When a small digging robot unloads, its hopper tips rearward and soil slides down one wall into a bin. Fine powder tends to creep round the wall's edge and run back along its underside onto the machine. A piece at that edge has to prevent this.

- Datum: the wall's discharge edge, straight and 189 mm long. The wall is 1.9 mm aluminium sheet.
- In travel the wall slopes at 45 degrees with this edge uppermost. The hopper then tips by 91 degrees, so soil leaves over the edge on a 46 degree slope.
- The wall's underside is free for 110 mm from the edge.
- Tipped, the edge is 468 mm above ground; the bin's rim is at 400.
- The piece may be knocked against the bin.
- One a year.

Powder stops creeping where the surface turns away from its path. So I carry the wall's underside past the edge and fold it by 45 degrees. In travel the fold lies level; tipped, it hangs straight down and soil drops clear of it.

The hanging part is 25 mm deep. Its end is then 443 mm above ground, which leaves 43 mm over the bin's rim. The other leg runs 14 mm along the wall's underside; the bend takes 2 mm of that, and the flat 12 mm are the glue face. The piece is 189 mm wide, as long as the edge. A width of 164 mm would leave 12.5 mm of the edge bare at each end, where powder could still creep round and run back.

Polycarbonate, 1.5 mm thick, gives and springs back when it hits the bin, where thin aluminium would stay bent. It is cut on the shears, as a laser scorches polycarbonate, and bent along one line with an inside radius of 3 mm.

The part in CadQuery (millimetres):

```python
"""Lip, drawn as it stands in travel: x runs forward, z up from the ground. The wall's edge lies along y, at x = -143 and z = 678,
with its middle at y = 0."""

from math import radians, sin, tan
import cadquery as cq

LIP = (-143, 678)  # x, z

thickness, radius = 1.5, 3
half = 94.5  # covers the wall's edge from end to end
slope = sin(radians(45))  # the wall falls forward at 45 degrees
setback = (radius + thickness) * tan(radians(45 / 2))


def on_wall(distance, depth=0):
    """A point in the side view, down the wall from its edge and in from its outer face."""
    return (LIP[0] + (distance - depth) * slope, LIP[1] - (distance + depth) * slope)


def on_flange(distance, depth=0):
    """A point in the side view, back along the flange from the edge and down from its top face."""
    return (LIP[0] - distance, LIP[1] - depth)


result = (
    cq.Workplane("XZ")
    .moveTo(*on_wall(14))
    .lineTo(*on_wall(setback))
    .tangentArcPoint(on_flange(setback), relative=False)
    .lineTo(*on_flange(25))
    .lineTo(*on_flange(25, thickness))
    .lineTo(*on_flange(setback, thickness))
    .tangentArcPoint(on_wall(setback, thickness), relative=False)
    .lineTo(*on_wall(14, thickness))
    .close()
    .extrude(half, both=True)
)
```
